We need the contact through which a floor robot charges. A sprung pin on the dock slides onto it at every docking, at 20 V and up to 2 A, several times a day, in damp and dusty air.

It lies in a flat recess in the robot's curved plastic rear panel, 25 mm wide and 20 mm high, 0.3 mm deep at its sides and 0.8 mm in the middle, with 2 mm corners. Its walls slope at 15 degrees, so that its floor is 24.85 mm wide and 19.85 mm high. Take the recess's centre as datum. Two slots, each 8 mm wide and 1.6 mm high, pass through the panel 9.7 mm above and below it. Under the recess's middle the panel is 2.3 mm thick. A wire is soldered on from behind. The dock may miss by several millimetres sideways, so use the recess's width.

Each robot has two: 400,000 a year.

At 400,000 a year this is a job for a progressive die. I use 0.4 mm brass: it conducts and solders well, bends without cracking, and brings the face about level with the recess's sides. Nickel plating keeps the sliding face from tarnishing.

The face is 24.5 by 18 mm with 2 mm corners, which gives the dock's pin room to miss. A plate of the recess's full 25 mm is 0.15 mm too wide for its floor: it jams on the sloping walls about 0.3 mm above the floor, and its face stands proud. 24.5 mm leaves nearly 0.2 mm on each side. A tab 5 mm wide bends back at the top and at the bottom, with an inner radius of 0.8 mm, twice the thickness. Over the bends the plate is 20.4 mm high; the slots, 21 mm apart at their far edges, take that.

The tabs reach 4.2 mm behind the face. The plate and panel take 2.7 mm of that, so more than 1 mm stands out at the back for the solder. Glue holds the plate.

CAD program (build123d, mm):

```python
"""Charging plate."""

import math
from build123d import *

DRAFT = 0.6
CONTACT = (24.5, 18, 0.4)  # the recess's floor is 24.85 wide
CONTACT_TAB = (5, 4.2)


def outline(*corners):
    """A face through the corners (x, y), or (x, y, radius)."""
    if sum(a[0] * b[1] - a[1] * b[0] for a, b in zip(corners, corners[1:] + corners[:1])) < 0:
        corners = corners[::-1]
    face = Face(Wire.make_polygon([c[:2] for c in corners]))
    for x, y, *r in corners:
        if r and r[0]:
            face = face.fillet_2d(r[0], [min(face.vertices(), key=lambda v: math.hypot(v.X - x, v.Y - y))])
    return face


def rect(x0, x1, y0, y1, r=0):
    return outline((x0, y0, r), (x1, y0, r), (x1, y1, r), (x0, y1, r))


def pane(wide, high, r=0, x=0, y=0):
    return rect(x - wide / 2, x + wide / 2, y - high / 2, y + high / 2, r)


def blocks(sketch, z0, z1, draft=None, on=Plane.XY):
    """The sketch, true at z0, drawn to z1 and narrowing by the draft. Walls up to 3 high need none."""
    draft = (DRAFT if abs(z1 - z0) > 3.01 else 0) if draft is None else draft
    solids = []
    for face in [f for s in (sketch if isinstance(sketch, list) else [sketch]) for f in s.faces()]:
        solid = Solid.extrude(face.translate((0, 0, z0)), (0, 0, z1 - z0))
        if draft:
            walls = [f for f in solid.faces() if abs(f.normal_at().Z) < 0.5]
            solid = solid.draft(walls, Plane((0, 0, z0), z_dir=(0, 0, z1 - z0)), draft)
        solids.append(solid.moved(on.location))
    return solids


def pad(sketch, z0, z1, draft=None, on=Plane.XY):
    add(blocks(sketch, z0, z1, draft, on))


ALONG_X = Plane.YZ  # sketched in y and z

wide, high, t = CONTACT
with BuildPart() as plate:
    pad(pane(wide, high, 2), -t, 0)
    tab = outline((high / 2 - 1, 0), (high / 2 + 3 * t, 0, 3 * t), (high / 2 + 3 * t, -CONTACT_TAB[1]), (high / 2 + 2 * t, -CONTACT_TAB[1]), (high / 2 + 2 * t, -t, 2 * t), (high / 2 - 1, -t))
    with PolarLocations(0, 2):
        pad(tab, -CONTACT_TAB[0] / 2, CONTACT_TAB[0] / 2, 0, ALONG_X)

result = plate.part
```
